Twelve countersunk M5 screws stand radially round the neck of a robot arm's joint, and their heads must be covered so that they catch no dirt in a cleanroom and the arm wipes clean. The neck is 148 mm across and at least 16 mm long; the screws' axes lie 7 mm from its end face, and their heads are flat, 11.2 mm wide, with their middles 74 mm from the neck's axis. From 0.5 mm beyond that face, a barrel 152 mm across turns past. The cover goes on after the joint is assembled and must come off again for service, without any load to carry. An arm has two such necks, so 400 are needed a year; one is straight, the other narrows with its casting draft to 147.4 mm at the end face.

A closed ring can't pass over an assembled joint, so I use an open strip that is sprung round the neck. It is ABS, 1 mm thick, laser-cut from sheet and rolled hot over a form so that it keeps its curve and doesn't pull open at the ends. It covers 358°, which leaves a gap of about 2.6 mm on the straight neck. The neck with draft is 1.9 mm shorter round its end face, where the gap narrows to 0.7 mm; at 359° the strip's ends would overlap there by 0.6 mm.

The heads reach from 1.4 to 12.6 mm behind the neck's face. A band 14 mm wide, flush with that face, covers them and still ends on the straight part of the neck. On the neck it measures 150 mm outside, 1 mm per side below the turning barrel. Thin adhesive tape holds it, and it peels off when the screws have to be reached.

With the heads' middles 74 mm from the axis, no band lies down on the neck: the heads are flat and the neck is round, so the heads' edges stand 0.2 mm proud of the straight neck and 0.4 mm proud of the one with draft, and thin tape would bridge from head to head and leave slits for dirt. I therefore ask the designers of both necks to make the countersinks 0.5 mm deeper. The heads' edges then lie 73.7 mm from the axis, below the necks' surfaces at 74 and 73.8 mm, and the band lies down on its tape. The wider mouths of the countersinks reach to 13.1 mm behind the neck's face, which a strip 13 mm wide would just miss, so it is 14 mm wide, which the neck's 16 mm still carry.

The part in build123d (millimetres):

```python
"""Joint band 32. A hot-rolled strip over the neck's screws."""

import math
from types import SimpleNamespace
from build123d import *

SEAT_WALL = 5
BAND_T = 1
JOINT_GAP = 0.5
CAP_H = 6
CAP_T = 2.9
SEAL_W, BEARING_W, SHIELD_SPIGOT, SHIELD_LIP, BOARD_T = 4, 7, 9, 1.5, 1.6
BAND_TURN = 358  # keeps its ends apart on the neck with draft, too
SLIP = 0.02
TUBE_BEARING_W = 4
RING_H = 4
NONIUS_PAIRS = 32
TRACK_PITCH = 3.6
RING_GAP = 4
MOTOR_TRACK = 3.5


def joint_size(**sizes):
    """One size of joint. z runs from the joint face back into the barrel; the stations follow from the parts' lengths."""
    s = SimpleNamespace(**sizes)
    s.barrel = s.reducer + 2 * SEAT_WALL
    s.room, s.throat = s.barrel - 2 * s.wall, s.spigot - 6
    s.band, s.band_w = s.neck + 2 * BAND_T, s.spigot_h - 1
    s.z_race = s.web + s.spline_h
    s.z_brim = s.z_race + JOINT_GAP + s.race_h
    s.z_case = s.z_brim + s.brim_h
    s.z_seat = s.z_case + s.case_flange
    s.z_ring = s.z_seat + s.ring_h
    s.z_bearing = s.z_case + SEAL_W + 0.5
    s.z_stator = s.z_bearing + BEARING_W + 1.5
    s.z_shield = s.z_stator + s.stator_h + 1.5
    s.z_brake = s.z_shield + SHIELD_SPIGOT + SHIELD_LIP
    s.z_board = s.z_brake + s.post_low
    s.z_rings = s.z_board - 2  # the cable tube's end, and the face of the motor's encoder ring
    s.output_read = NONIUS_PAIRS * s.pole / math.pi - TRACK_PITCH / 2  # radius midway between the output ring's two tracks
    s.output_ring = s.tube / 2 + 7.5  # outer radii of both rings' faces
    s.motor_ring = s.output_ring + RING_GAP + MOTOR_TRACK
    s.length = s.z_board + BOARD_T + s.post_high + CAP_T
    s.z_end = s.length - CAP_H
    s.race = s.shaft + round(0.32 * (s.bearing - s.shaft), 1)  # outside of a ball bearing's inner ring
    s.seat = s.bearing + SLIP  # G6
    s.hub_seat = s.shaft - 1 + s.grip  # u6, under the wave generator and the brake's hub
    s.z_nose = s.web + 1.5 + SEAL_W  # the rotor shaft's front end, behind the tube's seal
    s.z_tube_bearing = s.z_rings - RING_H - 0.5 - TUBE_BEARING_W
    s.z_tail = s.z_tube_bearing - 0.5  # its rear end
    s.stub, s.hub = s.tube + 4, s.tube_bearing + 4  # bore and outside of the encoder hub
    s.tube_race = s.tube + round(0.32 * (s.tube_bearing - s.tube), 1)
    s.lead_r = (s.brake + s.lead_hole + 1) / 2
    return s


LARGE = joint_size(size=32, play=0.1, grip=0.065, neck=148, wall=4.5, pole=1.5, front=90, spigot=134, spigot_h=14, dish=118, web=8, screw=5, count=12, lengths=(45, 30, 16),
                   reducer=142, spline=110, fixed_pcd=132, out_pcd=100, spline_h=14, race_h=23, brim_h=4, generator=80,
                   case=122, case_flange=8, ring_h=17, stator=115, stator_h=44, air_gap=74, rotor_bore=56, shaft=40, bearing=52, bearing_no=6808,
                   tube=20, tube_bore=17, tube_bearing=27, tube_bearing_no=6704, lead_hole=8, core=2.8, brake=68, brake_pcd=61, brake_h=23, post_pcd=76, post_low=35, post_high=25, board=104,
                   rated=280, peak=350, motor="4 N m 850 W", brake_nm=4, grams=(1250, 800, 480, 240, 330, 1300, 280, 480))


def outline(points):
    """A face through (x, y) points. A third number rounds that corner, or chamfers it if negative."""
    spots, edges, ends = [Vector(*p[:2]) for p in points], [], []
    for k, (point, spot) in enumerate(zip(points, spots)):
        size = point[2] if len(point) > 2 else 0
        back, ahead = (spots[k - 1] - spot).normalized(), (spots[(k + 1) % len(spots)] - spot).normalized()
        half = math.radians(back.get_angle(ahead)) / 2
        reach = size / math.tan(half) if size > 0 else -size
        a, b = spot + back * reach, spot + ahead * reach
        if size > 0:
            edges.append(Edge.make_three_point_arc(a, spot + (back + ahead).normalized() * size * (1 / math.sin(half) - 1), b))
        elif size < 0:
            edges.append(Edge.make_line(a, b))
        ends.append((a, b))
    edges += [Edge.make_line(b, a) for (_, b), (a, _) in zip(ends, ends[1:] + ends[:1]) if (a - b).length > 1e-6]
    return Face(Wire(edges))


def ring(outside, bore, z0, z1, edge=0):
    return [(bore / 2, z0, -edge), (outside / 2, z0, -edge), (outside / 2, z1, -edge), (bore / 2, z1, -edge)]


s = LARGE
s.band_w = s.spigot_h  # the mouths of the countersinks, 0.5 deeper, reach 13.1 behind the neck's face

with BuildPart() as band:
    revolve(Plane.XZ * outline(ring(s.band, s.neck, -s.band_w, 0)), Axis.Z, revolution_arc=BAND_TURN)

result = band.part
```
